This piece closes the front of a small servo motor, carries its front bearing and bolts it to a 3 mm machine plate; 30,000 are needed a year. Measured back from the plate's face, a 19 x 6 mm bearing lies from 0.5 to 6.5 mm and must slide lengthwise, with a wave washer 1 mm high and a 0.2 mm shim ahead of it; the 8 mm shaft passes through, a 40 mm square frame with a 35.5 mm bore starts at 5 mm, and the potted stator starts at 7 mm. The plate has a 30 H7 pilot bore and two M4 screws at 45 and 225 degrees on a 46 mm circle about the shaft, two M3 tie screws arrive from behind at the other corners of that circle, a 1.5 mm pin enters 3 mm from the frame at x 11.8, y -17.2, and the bearing brings 136 N sideways while about 27 W of heat must reach the plate.

The bracket must centre three things on one axis: plate, bearing and frame. It also has to conduct heat, so I choose A380, die cast near to shape and turned on both sides where it fits.

The flange is 5 mm thick, and the M3 ties engage 4 mm of it. In front, a 29.99 mm pilot stands 2.5 mm high, less than the plate's 3 mm. Its middle is dished by 0.3 mm. Behind, a 35.47 mm spigot enters the frame by 1.5 mm.

The bearing seat is 19.02 mm, so the ring can slide under the washer. It starts 0.7 mm ahead of the plate's face, which makes room for washer and shim and leaves a 1.5 mm floor. The shaft hole is 8.5 mm, 0.25 mm clear all round.

A cored groove between the bearing boss and the spigot avoids a thick lump of metal. Its sides lean 6 degrees to leave the die; the flange's edges lean 1.5.

The part in build123d (millimetres):

```python
"""Front bracket."""

import math
from build123d import *

SIZE, FLANGE_T, FLANGE_R = 40, 5, 2
PILOT_D, PILOT_H = 29.99, 2.5
PCD, MOUNT_HOLE = 46, 4.5
MOUNT_ANGLES, TIE_ANGLES = (45, 225), (135, 315)
LEAD_IN = 0.3
CAST_DRAFT = 1.5
POCKET_DRAFT = 6
FRAME_NECK = 35.5
PIN_AT, PIN_D, PIN_L, PIN_IN = (11.8, -17.2), 1.5, 8, 5  # a spring pin clocks the bracket and earths it to the frame
FRONT_BEARING = (8, 19, 6, 11.5)
FRONT_BEARING_Z = 0.5
FRONT_SEAT = FRONT_BEARING[1] + 0.02  # G7: the ring slides in it
WAVE_HIGH = 1
SHIM_T = 0.2
WAVE_Z = FRONT_BEARING_Z - WAVE_HIGH
SHIM_Z = WAVE_Z - SHIM_T
FRONT_BEARING_END = FRONT_BEARING_Z + FRONT_BEARING[2]
SPIGOT_PLAY = 0.03
DISH_D, DISH_DEEP, SHAFT_HOLE = 28, 0.3, 8.5
FRONT_GROOVE = (12, 16, 3.5)  # inner radius, outer radius, z of its floor


def polar(radius, angle):
    return radius * math.cos(math.radians(angle)), radius * math.sin(math.radians(angle))


def level(z):
    return Plane.XY.offset(z)


def slope(angle):
    return math.tan(math.radians(angle))


MOUNT_HOLES = [polar(PCD / 2, a) for a in MOUNT_ANGLES]
TIE_SCREWS = [polar(PCD / 2, a) for a in TIE_ANGLES]


def half_section(points):
    """The face that a turned shape is revolved from: (radius, z) round its outline."""
    with BuildSketch(Plane.XZ) as section:
        Polygon(*points, align=None)
    return section.sketch


def front_groove(top):
    """The cored groove between the front bracket's bearing boss and its spigot."""
    inner, outer, floor = FRONT_GROOVE
    lean = (top - floor) * slope(POCKET_DRAFT)
    with BuildSketch(Plane.XZ) as groove:
        Polygon((inner, floor), (outer, floor), (outer + lean, top), (inner - lean, top), align=None)
        fillet(groove.vertices().group_by(Axis.Y)[0], 0.9)
    return groove.sketch


pilot, spigot, seat = PILOT_D / 2, (FRAME_NECK - SPIGOT_PLAY) / 2, FRONT_SEAT / 2
with BuildPart() as bracket:
    with BuildSketch(level(FLANGE_T)):
        RectangleRounded(SIZE, SIZE, FLANGE_R)
    extrude(amount=-FLANGE_T, taper=CAST_DRAFT)
    revolve(half_section([(0, -PILOT_H + DISH_DEEP), (DISH_D / 2 - DISH_DEEP, -PILOT_H + DISH_DEEP), (DISH_D / 2, -PILOT_H),
                          (pilot - LEAD_IN, -PILOT_H), (pilot, -PILOT_H + LEAD_IN), (pilot, 1), (spigot, 1),
                          (spigot, FRONT_BEARING_END - LEAD_IN), (spigot - LEAD_IN, FRONT_BEARING_END), (0, FRONT_BEARING_END)]), Axis.Z)
    revolve(front_groove(FRONT_BEARING_END), Axis.Z, mode=Mode.SUBTRACT)
    revolve(half_section([(0, -PILOT_H), (SHAFT_HOLE / 2, -PILOT_H), (SHAFT_HOLE / 2, SHIM_Z), (seat, SHIM_Z), (seat, FRONT_BEARING_END - LEAD_IN),
                          (seat + LEAD_IN, FRONT_BEARING_END), (0, FRONT_BEARING_END)]), Axis.Z, mode=Mode.SUBTRACT)
    with Locations(*MOUNT_HOLES):
        Hole(MOUNT_HOLE / 2)
    with Locations(*TIE_SCREWS):
        Hole(3 / 2)  # M3
    with Locations((*PIN_AT, FLANGE_T)):
        Hole(PIN_D / 2, PIN_L - PIN_IN + 0.4)

result = bracket.part
```
